Each crawler has three small worm gears, two in one case and one in another, and each needs a lid on the side where its worm wheel goes in. One design should fit all three: 300 a year.

Measure from the worm wheel's middle plane along its axis. The case's face is at 19 mm, with a 55 bore inside it and four M3 threads at ±22.5 by ±22.5. The wheel and its worm need the room up to 11. On the paired gears the lid carries the wheel's outer bearing, 25 × 37 × 7, from 12 to 19, in line with a seat in the case. In the third a 25 × 37 × 5 grease seal sits in the same place, from 14 to 19, and a nut 34 across reaches 13.6. A shaft of up to 18 passes out through the lid. Other parts start at 30.

In the first two the worm pushes the wheel outward with up to 140 N. The case is full of semi-fluid grease. The lid goes on with flange sealant, and the 25 × 37 × 7 bearings have a seal on each side.

This lid is half of the worm wheel's bearing arrangement, so concentricity comes first. A 54.97 spigot centres it in the 55 bore, and the 37.01 bearing seat is turned in the same chucking. 6061-T6 is ample for 140 N.

The spigot fills the bore from 19 back to 11, right up to the wheel's room, which gives the seat its full depth. The bearing slides in and its outer ring rests on a lip 3 thick with a 33 bore. That lip takes the thrust, and its opening clears the inner ring and the shaft. The third gear's grease seal presses into the same seat.

Outside, the flange is cut to a 60 square with corners of 15, just enough to hold the four screws. They are countersunk, so the lid ends flat at 22.

The part in build123d (millimetres):

```python
"""Housing lid."""

import math
from build123d import *

SIDES = (-1, 1)  # the signs of the screws' coordinates
CUT = Mode.SUBTRACT
CLEAR = {2: 2.4, 2.5: 2.9, 3: 3.4, 4: 4.5, 5: 5.5, 6: 6.6}  # ISO 273 medium
WHEEL_END = 19
WHEEL_ROOM = 55
ROOM_HALF = 11
CASE_LIP = 33
LID_T = 3
LID, LID_SCREWS = [(u * 30, v * 30, 15) for u, v in ((-1, -1), (1, -1), (1, 1), (-1, 1))], [(u * 22.5, v * 22.5) for u in SIDES for v in SIDES]


def outline(points):
    """A closed wire through corners (u, v) or (u, v, radius)."""
    corners = []
    for before, here, after in zip(points[-1:] + points[:-1], points, points[1:] + points[:1]):
        p, radius = Vector(*here[:2]), here[2] if len(here) > 2 else 0
        a, b = (Vector(*before[:2]) - p).normalized(), (Vector(*after[:2]) - p).normalized()
        half = math.radians(a.get_angle(b)) / 2
        run = radius / math.tan(half)
        corners.append((p + a * run, p + (a + b).normalized() * (radius / math.sin(half) - radius), p + b * run) if radius else (p, None, p))
    edges = []
    for (start, middle, end), following in zip(corners, corners[1:] + corners[:1]):
        edges += [Edge.make_three_point_arc(start, middle, end)] if middle is not None else []
        edges.append(Edge.make_line(end, following[0]))
    return Wire(edges)


def on(axis, at):
    """The sketch plane across an axis: (y, z) across X, (x, z) across Y, (x, y) across Z."""
    return {"X": Plane.YZ.offset(at), "Y": Plane.XZ.offset(-at), "Z": Plane.XY.offset(at)}[axis]


def way(axis, sign=1):
    return Vector(*(sign * (axis == name) for name in "XYZ"))


def prism(sketch, axis, start, end, mode=Mode.ADD):
    """Extrudes a face or a list of corners from one station to another."""
    face = Face(outline(sketch)) if isinstance(sketch, list) else sketch
    return extrude(on(axis, start) * face, abs(end - start), dir=way(axis, math.copysign(1, end - start)), mode=mode)


def turned(profile, mode=Mode.ADD, axis="Z"):
    """Revolves corners (radius, station)."""
    plane = Plane.XZ if axis == "Z" else Plane((0, 0, 0), (0, 1, 0), (0, 0, -1))
    return revolve(plane * Face(outline(profile)), Axis((0, 0, 0), way(axis)), mode=mode)


def holes(axis, start, sign, points, *steps, sunk=0):
    """Holes from a face, in steps of (diameter, depth from the face); sunk: the diameter of a 90 degree countersink."""
    profile, top = [(0, 0)], 0
    for d, depth in steps:
        profile += [(sunk / 2, 0), (d / 2, (sunk - d) / 2)] if sunk and not top else [(d / 2, top)]
        profile, top = profile + [(d / 2, depth)], depth
    tool = Solid.revolve(Plane.XZ * Face(outline(profile + [(0, top)])), 360, Axis.Z)
    add([Plane(on(axis, start).from_local_coords(p), z_dir=way(axis, sign)) * tool for p in points], mode=CUT)


WHEEL_SEAT = 37.01
LID_SPIGOT, LID_TOP = (WHEEL_ROOM - 0.03) / 2, WHEEL_END + LID_T
LID_BLANK = [(WHEEL_SEAT / 2 + 0.5, ROOM_HALF), (LID_SPIGOT - 0.5, ROOM_HALF), (LID_SPIGOT, ROOM_HALF + 0.5), (LID_SPIGOT, WHEEL_END), (36.5, WHEEL_END), (36.5, LID_TOP),
             (CASE_LIP / 2, LID_TOP), (CASE_LIP / 2, WHEEL_END), (WHEEL_SEAT / 2, WHEEL_END), (WHEEL_SEAT / 2, ROOM_HALF + 0.5)]

with BuildPart() as lid:
    turned(LID_BLANK)
    prism(LID, "Z", ROOM_HALF, LID_TOP, Mode.INTERSECT)
    holes("Z", LID_TOP, -1, LID_SCREWS, (CLEAR[3], LID_T), sunk=6.8)

result = lid.part
```
